Above one pole of a breaker sit a trip release and a small board. Design what carries them and keeps arc gas below. x runs outward from the handle's line, y forward from the breaker's back, z from the pole's middle.

The pole's case ends at y = 66, open between z = ±12.7. The lid has a recess 1.5 deep there, x = -52.2 to 44.8, z = ±14.7, but lies over its edges only at x = -52.2 and z = 14.7. The release's frame is 24 x 14 mm and stands on y = 58.5 from x = -16.9. Two keepers under the lid hold it down. Its plunger, axis y = 68, has an 11 mm collar with its front at x = 15.6, to be stopped after 4 mm, and a 4 mm rod. A tongue of the lid, 4.1 mm wide and x = 26 to 28.7 at its tip, comes down over the rod to y = 70.2. The rod pushes a paddle, 6 wide, that rises to y = 70.5 and swings between x = 29.2 and 34.8. A reset lever, hub 4.6 mm at (20, 53), reaches up to the collar with a 5 mm wide leaf. The board lies at y = 73, with screws at x = 32.5 and 40, z = -10.5. 3,000 a year.

Gas must not pass, yet a rod, a paddle and a lever have to. I give each moving piece its own close-fitting shelter, all in one moulding of glass-filled, flame-retardant PBT, 1.5 mm thick.

A flat rim fills the lid's recess and is clamped there on two sides; the lid's keepers hold the tray down through the release. The fillet between rim and well is only 0.2 mm, as wide as the well's gap to the case: one of 0.5 mm would foul the edges of the case's opening and hold the rim almost 0.1 mm off the case. The small fillet also centres the tray as it is pressed down. From the rim a well drops to a floor at y = 58.5, where a 4.5 mm high nest holds the release's frame. Two posts at x = 19.5 stop the collar and leave 6 mm between them for the lever's leaf.

Below the floor a short chimney ends in a saddle 0.2 mm clear of the lever's hub. Over the paddle stands a hood, 8.1 mm long and 7.2 mm wide inside, which covers its whole swing. The rod enters the hood through a notch with 0.2 mm of play, open at the front, so the release can be laid in from above. The lid's tongue then shuts the rest of the notch.

Two bosses with 2.4 mm pilot holes and one rib carry the board, clear of the hood. The pilot holes end at y = 67.5, 5.5 mm deep, and leave the rim whole below them: if they ran right through it into the case's opening, only the board's screws would stop the gas there. They take 2.9 mm screws 6.5 mm long, which reach 4.9 mm in under a 1.6 mm board; screws 8 mm long would strike the bottom.

The model, in FreeCAD:

```python
"""Release tray. A hood shuts in the paddle's head, and a chimney reaches down round the reset lever's hub: only running gaps lead out of the cassette."""

import math
import FreeCAD as App
import Part
from FreeCAD import Vector


def turned(point, angle, about=(0, 0)):
    """A point of a plane mechanism after a turn, anticlockwise in degrees."""
    c, s = math.cos(math.radians(angle)), math.sin(math.radians(angle))
    x, y = point[0] - about[0], point[1] - about[1]
    return (about[0] + x * c - y * s, about[1] + x * s + y * c)


def on_lever(pivot, point, angle=0):
    """Where a point of a lever lies when the lever stands at that angle on its pivot."""
    x, y = turned(point, angle)
    return (pivot[0] + x, pivot[1] + y)


SIDES = (1, -1)
ROW = 35  # pole pitch, the unit of the breaker space
DRAFT = 0.6
SLOPE = math.tan(math.radians(DRAFT))
ROOM_HALF = 12.7
LINK_T = 1.5
LATCH_PIVOT = (31.5, 28)
HUB_HALF = ROOM_HALF - 0.2
DIAL_AT = (42, 39)
TRIMMER = (6.5, 6.5, 4)
DIAL_BOARD_SCREWS = [(32.5, -10.5), (40, -10.5)]
CASSETTE_TOP = 66
PILOT = (2.4, 8)
TRAY_T, TRAY_R, TRAY_X, TRAY_HALF, TRAY_FLOOR = 1.5, 0.5, (-52, 44.6), 14.5, 58.5
RIM_R = 0.2  # under the rim, no wider than the well's gap to the case
BOARD_Y = 73
BOARD_BOSS, BOARD_RIB = 6, (1.2, 16)
RELEASE_Y = 68
RELEASE_L = 24
RELEASE_HALF = 7
PLUNGER_COLLAR = (11, 1.5)
PLUNGER_ROD = 4
PLUNGER_TRAVEL = 4
RELEASE_SPRING_L = 7
PADDLE_HEAD = (36, 3)
RESET_PIVOT = (20, 53)
RESET_NOSE = (11, 1.6)
RESET_LEAN = 15
RESET_HUB = 4.6
RESET_W = 5
COLLAR_X = on_lever(RESET_PIVOT, (0, RESET_NOSE[0]), RESET_LEAN)[0] - RESET_NOSE[1]
RELEASE_X = COLLAR_X - PLUNGER_COLLAR[1] - RELEASE_SPRING_L - RELEASE_L
PLUNGER_TIP = LATCH_PIVOT[0] - 1.5 * LINK_T - 0.4


def span(y, x0, x1, z0, z1, r=0):
    """A rectangle at height y given by its bounds, with corners of radius r."""
    if not r:
        return Part.makePolygon([Vector(x, y, z) for x, z in ((x0, z0), (x1, z0), (x1, z1), (x0, z1), (x0, z0))])
    k = r * (1 - math.sqrt(0.5))
    p = [Vector(x, y, z) for x, z in (
        (x0 + r, z0), (x1 - r, z0), (x1 - k, z0 + k),
        (x1, z0 + r), (x1, z1 - r), (x1 - k, z1 - k),
        (x1 - r, z1), (x0 + r, z1), (x0 + k, z1 - k),
        (x0, z1 - r), (x0, z0 + r), (x0 + k, z0 + k),
    )]
    edges = []
    for i in (0, 3, 6, 9):
        edges.append(Part.LineSegment(p[i], p[i + 1]).toShape())
        edges.append(Part.Arc(p[i + 1], p[i + 2], p[(i + 3) % 12]).toShape())
    return Part.Wire(edges)


def drafted(y0, y1, x0, x1, z0, z1, corner=0, slope=SLOPE, r=0):
    """A rectangle extruded from height y0 to y1, its walls leaning in by the mould's draft, its far edges rounded by r."""
    lean = abs(y1 - y0) * slope
    near = span(y0, x0, x1, z0, z1, corner)
    far = span(y1, x0 + lean, x1 - lean, z0 + lean, z1 - lean, corner - lean if corner else 0)
    solid = Part.makeLoft([near, far], True, True)
    if r:
        solid = solid.makeFillet(r, [e for e in solid.Edges if abs(e.CenterOfMass.y - y1) < 1e-4])
    return solid


def inside_corners(piece):
    """The sharp concave edges of the piece that is being built."""
    found = []
    for edge in piece.Edges:
        middle = edge.valueAt((edge.FirstParameter + edge.LastParameter) / 2)
        faces = piece.ancestorsOfType(edge, Part.Face)
        normals = [face.normalAt(*face.Surface.parameter(middle)) for face in faces]
        across = normals[0] - normals[-1]
        if across.Length > 0.3 and piece.Solids[0].isInside(middle + across * 0.02, 1e-6, False):
            found.append(edge)
    return found


TRAY_TOP = CASSETTE_TOP + TRAY_T
RELEASE_WELL = (RELEASE_X - 6, 27.5)
NEST_H = 4.5
ROD_NOTCH = PLUNGER_ROD / 2 + 0.2
HOOD, HOOD_TOP, CHIMNEY_HALF, CHIMNEY_PLAY = (RELEASE_WELL[1], 35.6, PADDLE_HEAD[1] + 0.6), BOARD_Y - 0.5, 4.2, 0.2  # hood, inside: from X, to X, half width


def tray(well, floor):
    """Shuts an outer cassette against arc gas: a rim under the lid, and a well between the cassette's walls."""
    rim = Part.Face(span(TRAY_TOP, *TRAY_X, -TRAY_HALF, TRAY_HALF, 1)).extrude(Vector(0, -TRAY_T, 0))
    outside, inside = [
        drafted(TRAY_TOP, y, well[0] + inset, well[1] - inset, inset - HUB_HALF, HUB_HALF - inset, 2.5 - inset, r=TRAY_T - inset)
        for inset, y in ((0, floor - TRAY_T), (TRAY_T, floor))
    ]
    return rim.fuse(outside).removeSplitter().cut(inside).removeSplitter()


def board_boss(at, foot):
    height = BOARD_Y - foot
    return Part.makeCone(BOARD_BOSS / 2 + height * SLOPE, BOARD_BOSS / 2, height, Vector(at[0], foot, at[1]), Vector(0, 1, 0))


def board_pilots(places):
    """Blind, so that the rim stays whole below them."""
    depth = BOARD_Y - TRAY_TOP
    return [
        Part.makeCone(PILOT[0] / 2 - depth * SLOPE, PILOT[0] / 2, depth, Vector(x, TRAY_TOP, z), Vector(0, 1, 0))
        for x, z in places
    ]


def board_rib(at, length, foot):
    x, z = at
    return drafted(foot, BOARD_Y, x - BOARD_RIB[0] / 2, x + BOARD_RIB[0] / 2, z - length / 2, z + length / 2, TRAY_R)


def hood_room():
    mouth = CASSETTE_TOP - 2 * TRAY_R
    return drafted(mouth, HOOD_TOP - TRAY_T, *HOOD[:2], -HOOD[2], HOOD[2], TRAY_R)


def rod_notch():
    """The plunger's rod is laid into it from above; a tongue of the lid fills the rest."""
    x = PLUNGER_TIP + 0.2
    start, end = Vector(x, RELEASE_Y, -ROD_NOTCH), Vector(x, RELEASE_Y, ROD_NOTCH)
    arc = Part.Arc(start, Vector(x, RELEASE_Y - ROD_NOTCH, 0), end).toShape()
    sides = Part.makePolygon([end, Vector(x, BOARD_Y, ROD_NOTCH + 0.1), Vector(x, BOARD_Y, -ROD_NOTCH - 0.1), start])
    return Part.Face(Part.Wire([arc] + sides.Edges)).extrude(Vector(-3 * TRAY_T, 0, 0))


stop, wall, lever, nest_x = COLLAR_X + PLUNGER_TRAVEL - 0.1, HUB_HALF - TRAY_T / 2, RESET_W / 2 + 0.5, RELEASE_X + RELEASE_L / 2
flue = RESET_HUB / 2 + CHIMNEY_PLAY

carrier = tray(RELEASE_WELL, TRAY_FLOOR)
fittings = [board_boss(at, TRAY_TOP) for at in DIAL_BOARD_SCREWS]
fittings.append(board_rib((DIAL_AT[0], DIAL_AT[1] - ROW), TRIMMER[1], TRAY_TOP))
carrier = carrier.multiFuse(fittings).removeSplitter()
carrier = carrier.makeFillet(TRAY_R, [edge for edge in inside_corners(carrier) if edge.CenterOfMass.y > TRAY_TOP - 0.1])

half_l, half_w = RELEASE_L / 2 + TRAY_T, RELEASE_HALF + TRAY_T
nest = drafted(TRAY_FLOOR, TRAY_FLOOR + NEST_H, nest_x - half_l, nest_x + half_l, -half_w, half_w, 1)
# for the plunger's collar
stops = [drafted(TRAY_FLOOR, RELEASE_Y + 3, stop, stop + 2, *sorted((s * lever, s * wall)), 0.4) for s in SIDES]
chimney = drafted(
    TRAY_FLOOR - TRAY_T, RESET_PIVOT[1],
    RESET_PIVOT[0] - flue - TRAY_T, RESET_PIVOT[0] + flue + TRAY_T, -CHIMNEY_HALF, CHIMNEY_HALF, 1,
)
carrier = carrier.multiFuse([nest, *stops, chimney]).removeSplitter()
# between rim and well, clear of the case's edges
carrier = carrier.makeFillet(RIM_R, [edge for edge in inside_corners(carrier) if abs(edge.CenterOfMass.y - CASSETTE_TOP) < 0.1])
carrier = carrier.makeFillet(TRAY_R, [edge for edge in inside_corners(carrier) if edge.CenterOfMass.y < TRAY_TOP - 0.1])

half_l, half_w = RELEASE_L / 2 + 0.05, RELEASE_HALF + 0.05
seat = drafted(TRAY_FLOOR, TRAY_FLOOR + NEST_H, nest_x - half_l, nest_x + half_l, -half_w, half_w, slope=-SLOPE)
# for the reset spring
half_w = RESET_W / 2 + CHIMNEY_PLAY
way = drafted(
    RESET_PIVOT[1] - 1, TRAY_FLOOR + TRAY_R,
    RESET_PIVOT[0] - flue, RESET_PIVOT[0] + flue, -half_w, half_w, slope=-SLOPE,
)
hub = Part.makeCylinder(flue, 2 * CHIMNEY_HALF + 1, Vector(*RESET_PIVOT, -CHIMNEY_HALF - 0.5))
for tool in [*board_pilots(DIAL_BOARD_SCREWS), seat, way, hub]:
    carrier = carrier.cut(tool)

hood = drafted(
    TRAY_TOP, HOOD_TOP,
    HOOD[0] - TRAY_T, HOOD[1] + TRAY_T, -HOOD[2] - TRAY_T, HOOD[2] + TRAY_T, TRAY_T, r=TRAY_R,
)
carrier = carrier.fuse(hood).removeSplitter()
carrier = carrier.cut(hood_room()).cut(rod_notch()).removeSplitter()

result = carrier
Part.show(result)
```
